- Sits at each end of a ten-pole magnet rotor: closes the row of magnets, takes balance weights and gives the rotor's outer sleeve something to grip.
- Shaft seat 16 diameter.
- Core behind it: ten 3.5 holes on 10.8 radius, in line with the poles.
- Magnets: two rows of ten at 36 degrees, with 4 degree gaps. The rows are 3 degrees out of step, 1.5 to either side of the slot in the shaft that keys the core; each ring follows its own row. The gaps form channels from 14.4 to 16.7 radius that must be vented.
- Sleeve: bore 33.4, shrunk on hot over magnets and rings alike.
- Up to 5 mm of shaft at each end. 3,000 rpm, high vacuum, 180 °C bake-outs.
- 600 a year.

A magnetic ring would short the magnets' flux at their ends, so this one is 304. It also grows with heat much as a stainless sleeve does. It is turned and bored in one chucking, then drilled in a jig.

The rim finishes at 33.44, which gives the sleeve 0.04 of grip. It is ground last, on the rotor and together with the magnets, so that the sleeve meets one true cylinder. The model shows the rim as turned, at 33.64, which leaves 0.1 a side to grind, with its edges broken by 0.4 so that 0.3 remains. Turned to 33.44, a ring that sits 0.02 off centre on the shaft would clean up only at 33.40, and the sleeve would have no grip on it. The ring is 3 thick: a band for the sleeve and some depth for weights, within the 5 allowed.

The bore is 16.04, for sliding and glue. Ten 3.5 holes continue those of the core; they vent it and take the balance weights. Ten more of 1.5, on 15.1 radius between the poles, open the channels beside the magnets, which would otherwise be shut at both ends and leak air for days. All turned edges are broken by 0.3, those of the rim once it is ground.

The model, in FreeCAD:

```python
"""Balance ring. Slides on like the core's sheets and is bonded, with its holes on theirs; the sleeve then grips it."""

import math

import FreeCAD as App
import Part
from FreeCAD import Vector

EDGE_BREAK = 0.3
POLES = 10
ROW_OFFSET = 3
ROTOR_D = 34
SLEEVE_T = 0.3
SLEEVE_SHRINK = 0.04
BOND = 0.04
CORE_HOLE_D, CORE_HOLE_R = 3.5, 10.8
RING_T, RING_VENT_D, RING_VENT_R = 3, 1.5, 15.1
RING_D = ROTOR_D - 2 * SLEEVE_T + SLEEVE_SHRINK  # rings and magnets are ground to it together
RING_STOCK = 0.1  # a side, ground off the rim on the rotor
CORE_SEAT_D = 16
POLE_ANGLES = [90 + ROW_OFFSET / 2 + k * 360 / POLES for k in range(POLES)]
GAP_ANGLES = [angle + 180 / POLES for angle in POLE_ANGLES]


def holes(diameter, radius, angles):
    return [
        Part.makeCylinder(
            diameter / 2,
            RING_T + 2,
            Vector(radius * math.cos(math.radians(a)), radius * math.sin(math.radians(a)), -1),
        )
        for a in angles
    ]


def circles(shape, radius):
    return [e for e in shape.Edges if isinstance(e.Curve, Part.Circle) and abs(e.Curve.Radius - radius) < 1e-4]


rim_r = RING_D / 2 + RING_STOCK
seat_r = (CORE_SEAT_D + BOND) / 2

disc = Part.makeCylinder(rim_r, RING_T)
disc = disc.cut(Part.makeCylinder(seat_r, RING_T + 2, Vector(0, 0, -1)))
disc = disc.makeChamfer(EDGE_BREAK, circles(disc, seat_r))
disc = disc.makeChamfer(EDGE_BREAK + RING_STOCK, circles(disc, rim_r))  # grinding leaves EDGE_BREAK
disc = disc.cut(holes(CORE_HOLE_D, CORE_HOLE_R, POLE_ANGLES))  # vent the core and take balance weights
disc = disc.cut(holes(RING_VENT_D, RING_VENT_R, GAP_ANGLES))  # vent the channels between the magnets

result = disc
Part.show(result)
```
